Under the lowest tray of a serving robot, a flat deck has a window 176 mm wide and 262 mm long above the motor driver and power board. A lid must carry the computer and control board and lift out with them. Datum: the window's centre on the deck's top; x across, y rearward.

- Deck threads: M4 at x ±102, y ±83.
- Computer: 480 g, 12 W, cooled partly through its foot; four M4 screws at x −25 and 65, y −85 and 19.
- Control board: on M3 standoffs with 6 mm studs, at x −110 and −50, y −47 and 43. The deck has 4.5 mm holes under the two pairs of coordinates at x −110.
- Cables rise between x −35 and 65, from y 52 rearward.
- The post feet begin at x ±126.
- 1,500 a year.

The lid has to hold two units, pass heat and leave a way for cables. I laser-cut it from 4 mm aluminium 5052. That spreads the computer's heat and is thick enough for M3 threads, so the board's standoffs screw straight in.

It is 232 × 194 mm. It laps the deck by 28 mm at each side, which takes the four M4 screws, and stops 10 mm short of the post feet. The window's ends stay open by 34 mm each.

The computer's four holes are seats for clinch nuts, and they lie over the window, so the nuts hang free. At x −110 the standoffs' studs reach 2 mm below the plate into the deck's holes and locate the lid before any screw goes in.

A notch 110 mm wide runs in from the rear edge to y 47 for the cables. Tumbling rounds its edges.

CAD program (build123d, mm):

```python
"""Deck hatch. It carries the computer and the control board, and lifts out under the bottom tray.

The origin is on the deck's top, 23 mm ahead of the window's centre, so every y here is 23 more than in the brief."""

from build123d import *

CLEAR = {3: 3.4, 4: 4.5, 5: 5.5, 6: 6.6, 8: 9}  # clearance holes, ISO 273 medium
SEAT = {3: 4.2, 4: 5.4, 6: 8.7, 10: 14}  # holes for self-clinching nuts
THICK = 4
COMPUTER_AT = (20, -10)
COMPUTER_HOLES = (90, 104)
DECK_WINDOW_AT = (0, 23)
HATCH_W, HATCH_L, HATCH_HOLES, HATCH_NOTCH, HATCH_NOTCH_AT = 232, 194, (204, 166), (110, 100), (15, 120)
CONTROL_BOARD = (70, 100)
CONTROL_AT = (-80, 21)


def grid(across, along, x=0, y=0):
    """The four corners of a hole pattern."""
    return [(x + a, y + b) for a in about(across) for b in about(along)]


def about(size):
    return -size / 2, size / 2


def board_holes(size, at=(0, 0)):
    return grid(size[0] - 10, size[1] - 10, *at)


def drilled(*patterns):
    """Circles for patterns of (diameter, places). A tapped hole has its thread's diameter."""
    with BuildSketch() as holes:
        for d, places in patterns:
            with Locations(*places):
                Circle(d / 2)
    return holes.sketch


HATCH_SCREWS = grid(*HATCH_HOLES, *DECK_WINDOW_AT)

with BuildPart() as hatch:
    with BuildSketch():
        with Locations(DECK_WINDOW_AT):
            RectangleRounded(HATCH_W, HATCH_L, 12)
        with Locations(HATCH_NOTCH_AT):  # cable way
            RectangleRounded(*HATCH_NOTCH, 12, mode=Mode.SUBTRACT)
        add(drilled((CLEAR[4], HATCH_SCREWS), (SEAT[4], grid(*COMPUTER_HOLES, *COMPUTER_AT)), (3, board_holes(CONTROL_BOARD, CONTROL_AT))), mode=Mode.SUBTRACT)
    extrude(amount=THICK)

result = hatch.part
```
